One pump hose must feed six nozzle hoses and two bleed valves on a spraying drone, at 3.5 bar. The part that does this hangs under the frame plate from two M4 nuts, 46 mm apart across the machine. All nine hoses use push-in fittings with a G1/8 thread, 16 mm across, that seal with an O-ring on the face round the port. The supply comes from below, where a radar housing lies 77 mm under the plate and ends 29 mm behind the line of the nuts. Two hoses leave forward between brackets whose faces are 25 mm each side of centre; three leave to each side. Pesticides run through it all season, and 300 are needed a year.

Nine ports in one small block mean drilling, whatever the blank is. At 300 a year I saw it from planed acetal bar, which shrugs off the liquid and taps cleanly, and skip a mould with nine cores.

The block is 56 x 66 x 20 mm. Two galleries of 8.8 mm run back from the front ports, 13 mm each side of centre, so both front fittings pass between the brackets. Three ports on each flank meet them, and the middle pair is bored right through, which joins the galleries. The inlet enters one of them from below, 36 mm behind the screws, so its 10 mm hose comes up behind the radar housing with 2 mm to spare. Every drilling starts at a port, so there are no plugs to leak.

Side ports stand 22 and 24 mm apart, which leaves 6 and 8 mm between fittings. The two M4 screws pass between them with about 4 mm of wall to the threads. Both sawn ends are faced, because O-rings seal there, and each port gets a small chamfer to remove the burr.

CAD program (CadQuery, mm):

```python
"""Manifold. The origin is the middle of the block: the frame plate lies on its top, at z = 10, and forward is -y."""

import cadquery as cq

PORT_D = 9.73
PORT_L = 8
PORT_DRILL = 8.8
MANIFOLD = (56, 66, 20)
GALLERY_X = 13
SIDE_PORTS = {"bleed": -23, "middle": -1, "rear": 23}
INLET_Y, MANIFOLD_SCREWS, PORT_LEAD = 24, [(-23, -12), (23, -12)], 10.2


def tap_port(at, way, tapped, depth):
    """The cutter of a hole with a G1/8 thread: a point, the way in, and the depths of tap and drill."""
    profile = [
        (0, 0),
        (PORT_LEAD / 2, 0),  # a chamfer takes the burr off each sealing face
        (PORT_D / 2, (PORT_LEAD - PORT_D) / 2),
        (PORT_D / 2, tapped),
        (PORT_DRILL / 2, tapped),
        (PORT_DRILL / 2, depth),
        (0, depth + 0.3 * PORT_DRILL),
    ]
    cutter = cq.Workplane("XZ").polyline(profile).close().revolve(360, (0, 0), (0, 1))
    return cq.Workplane(obj=cutter.val().moved(cq.Plane(at, normal=way).location))


SIDES = (1, -1)


def make_manifold():
    length, width, height = MANIFOLD
    block = cq.Workplane("XY").box(length, width, height)
    for port in MANIFOLD_PORTS.values():
        block = block.cut(tap_port(*port))
    screws = (
        cq.Workplane("XY", origin=(0, 0, -height))
        .pushPoints(MANIFOLD_SCREWS)
        .circle(4.5 / 2)
        .extrude(2 * height)
    )
    return block.cut(screws)


MANIFOLD_PORTS = {  # two galleries from the front meet the side ports, of which the middle pair is bored through
    **{
        (name, side): (
            (side * MANIFOLD[0] / 2, y, -1),
            (-side, 0, 0),
            PORT_L,
            MANIFOLD[0] / 2 + 1 if name == "middle" else MANIFOLD[0] / 2 - GALLERY_X - 1,
        )
        for name, y in SIDE_PORTS.items()
        for side in SIDES
    },
    **{
        ("front", side): (
            (side * GALLERY_X, -MANIFOLD[1] / 2, 0),
            (0, 1, 0),
            PORT_L,
            MANIFOLD[1] / 2 + SIDE_PORTS["rear"] + 2,
        )
        for side in SIDES
    },
    "inlet": ((GALLERY_X, INLET_Y, -MANIFOLD[2] / 2), (0, 0, 1), PORT_L + 2, PORT_L + 4),
}

result = make_manifold()
```
